A tabletop grill stands on two feet inside a loose ash tray. This is the right one. Heights are from the tray's floor, distances from the grill's centreline and its middle lengthwise.

- The bowl's side wall passes 49.3 mm out at height 15 and leans outward 28.4° from upright. It has 4.5 mm holes 80 mm apart, 22 mm up the slope from there.
- A cross strip is fixed beneath the foot, its top face at height 15, with a 4.5 mm hole 70 mm forward and 70 mm out.
- The tray's side is 88 mm out. Its lip reaches in to 83 mm, underside at height 18, and ends 83.5 mm behind the middle. The tray's end wall must stop against the foot 90 mm behind the middle.
- Standing, the tray pulls off rearward. Lifted, it hangs from the foot and stays on to a 30° tilt.
- Load 25 N; 2,000 a year.

One folded piece can stand, carry and hold the tray: a leg, a level shelf and a flange that follows the wall. I use 1 mm DC01, laser cut, folded and painted. With 25 N about 34 mm inside the leg, the fold between shelf and flange, 172 mm long, sees 25 × 34 / (172 × 1² / 6) = 30 MPa.

The shelf's underside is at height 15, so the strip screws flat against it. The flange folds up by 118.4°, an acute corner that needs a narrow punch, and I give that bend a 3 mm inside radius. The leg's outer face is 87 mm out, which leaves the tray 1 mm of play.

The shelf's top is at height 16, so a lifted tray drops 2 mm onto it. At the leg's rear end a 6 mm nib, left upright in a notch of the bend, rises 1.5 mm above the shelf. The standing tray's lip clears it by 0.5 mm; the hanging one catches on its 45° ramp. The holding angle needs a test.

The model, in FreeCAD:

```python
"""Right foot.

z = 0 is the shelf's underside, at height 15. y = 0 is where the side wall passes it,
49.3 mm out, and y runs toward the bowl. x runs rearward from the middle.
"""

import FreeCAD as App
import Part
from FreeCAD import Vector
from math import atan, cos, degrees, radians, sin, tan

SHEET = 0.5  # side walls and tray
HEAVY = 1  # the foot
M4_CLEAR = 4.5
FOOT_L, FOOT_SPAN, LEG_H, SHELF_TAPER = 180, 174, 16, 10
FOOT_FLANGE, FOOT_ROOT, FOOT_TOP, FOOT_R, FOOT_BEND_R = 35, 172, 130, 10, 3
FOOT_PITCH, FOOT_HOLE_UP = 80, 22
GUIDE_PITCH = 140
GUIDE_X = -70
NIB_L = 6
NIB_H = 1.5
NIB_RAMP = 2
NIB_NOTCH = 5
SLIDE_Z = SHEET + LEG_H - HEAVY  # the shelf's underside, measured from under the tray's sheet
BOTTOM = 98
MOUTH_Y = 260
RIM_Z = 165
BOTTOM_Z = SLIDE_Z - SHEET
DEPTH = RIM_Z - BOTTOM_Z
SIDE_LEAN = degrees(atan((MOUTH_Y - BOTTOM) / 2 / DEPTH))


def setback(angle, t, radius):
    """From the start of a bend to the sharp corner of the sheet's underside."""
    return (radius + t * (angle > 0)) * tan(radians(abs(angle) / 2))


def polygon_face(points):
    """A flat face inside the closed outline through the points."""
    return Part.Face(Part.makePolygon(points + points[:1]))


FOOT_Y = BOTTOM / 2 + SHEET * tan(radians(SIDE_LEAN))  # where a side wall passes the shelf
hand = 1

fold = 90 + SIDE_LEAN
back = setback(fold, HEAVY, FOOT_BEND_R)
outer = FOOT_Y - FOOT_SPAN / 2 + 2 * HEAVY
shoulder = -back - SHELF_TAPER

# Shelf
foot = polygon_face([
    Vector(-FOOT_L / 2, outer, 0),
    Vector(FOOT_L / 2, outer, 0),
    Vector(FOOT_L / 2, shoulder, 0),
    Vector(FOOT_ROOT / 2, -back, 0),
    Vector(-FOOT_ROOT / 2, -back, 0),
    Vector(-FOOT_L / 2, shoulder, 0),
]).extrude(Vector(0, 0, HEAVY))
foot = foot.makeFillet(
    FOOT_R, [e for e in foot.Edges if abs(e.CenterOfMass.y - shoulder) < 0.01]
)
foot = foot.cut(
    Part.makeCylinder(M4_CLEAR / 2, HEAVY, Vector(hand * GUIDE_X, FOOT_Y - GUIDE_PITCH / 2, 0))
)

# Leg, bent down from the shelf's outer edge
x0 = -FOOT_L / 2
p1 = Vector(x0, outer, HEAVY)
p2 = Vector(x0, outer - 2 * HEAVY, -HEAVY)
p3 = Vector(x0, outer - 2 * HEAVY, HEAVY - LEG_H)
p4 = Vector(x0, outer - HEAVY, HEAVY - LEG_H)
p5 = Vector(x0, outer - HEAVY, -HEAVY)
p6 = Vector(x0, outer, 0)
mid_outside = Vector(
    x0, outer - 2 * HEAVY * sin(radians(45)), -HEAVY + 2 * HEAVY * cos(radians(45))
)
mid_inside = Vector(x0, outer - HEAVY * sin(radians(45)), -HEAVY + HEAVY * cos(radians(45)))
profile = Part.Wire([
    Part.Arc(p1, mid_outside, p2).toShape(),
    Part.LineSegment(p2, p3).toShape(),
    Part.LineSegment(p3, p4).toShape(),
    Part.LineSegment(p4, p5).toShape(),
    Part.Arc(p5, mid_inside, p6).toShape(),
    Part.LineSegment(p6, p1).toShape(),
])
leg = Part.Face(profile).extrude(Vector(FOOT_L, 0, 0))
leg = leg.makeFillet(HEAVY, [
    e for e in leg.Edges
    if abs(e.CenterOfMass.z - (HEAVY - LEG_H)) < 0.01
    and abs(abs(e.CenterOfMass.x) - FOOT_L / 2) < 0.01
])
foot = foot.fuse(leg)

# Nib, standing up from the leg in a notch
nib_x = hand * (FOOT_L - NIB_L) / 2
nib_top = HEAVY + NIB_H
notch = Part.makeBox(
    NIB_L + 2 * HEAVY, NIB_NOTCH, 3 * HEAVY,
    Vector(nib_x - NIB_L / 2 - HEAVY, outer - 2 * HEAVY, -2 * HEAVY),
)
nib_y = outer - HEAVY
nib = polygon_face([
    Vector(nib_x - NIB_L / 2, nib_y, -2 * HEAVY),
    Vector(nib_x + NIB_L / 2, nib_y, -2 * HEAVY),
    Vector(nib_x + NIB_L / 2, nib_y, nib_top - NIB_RAMP),
    Vector(nib_x + NIB_L / 2 - NIB_RAMP, nib_y, nib_top),
    Vector(nib_x - NIB_L / 2 + NIB_RAMP, nib_y, nib_top),
    Vector(nib_x - NIB_L / 2, nib_y, nib_top - NIB_RAMP),
]).extrude(Vector(0, -HEAVY, 0))
foot = foot.cut(notch).fuse(nib)

# Flange, folded up to lie along the side wall
axis_z = FOOT_BEND_R + HEAVY
bend = polygon_face([
    Vector(-FOOT_ROOT / 2, -back, 0),
    Vector(FOOT_ROOT / 2, -back, 0),
    Vector(FOOT_ROOT / 2, -back, HEAVY),
    Vector(-FOOT_ROOT / 2, -back, HEAVY),
]).revolve(Vector(0, -back, axis_z), Vector(1, 0, 0), fold)
lean = radians(fold)
flange = polygon_face([
    Vector(-FOOT_ROOT / 2, 0, 0),
    Vector(FOOT_ROOT / 2, 0, 0),
    Vector(FOOT_TOP / 2, FOOT_FLANGE - back, 0),
    Vector(-FOOT_TOP / 2, FOOT_FLANGE - back, 0),
]).extrude(Vector(0, 0, HEAVY))
flange = flange.makeFillet(FOOT_R, [
    e for e in flange.Edges
    if abs(e.CenterOfMass.y - (FOOT_FLANGE - back)) < 0.01
    and abs(e.CenterOfMass.z - HEAVY / 2) < 0.01
])
for x in (-FOOT_PITCH / 2, FOOT_PITCH / 2):
    flange = flange.cut(
        Part.makeCylinder(M4_CLEAR / 2, HEAVY, Vector(x, FOOT_HOLE_UP - back, 0))
    )
flange.Placement = App.Placement(
    Vector(0, -back + axis_z * sin(lean), axis_z - axis_z * cos(lean)),
    App.Rotation(Vector(1, 0, 0), fold),
)
foot = foot.fuse(bend).fuse(flange).removeSplitter()

result = foot
Part.show(result)
```
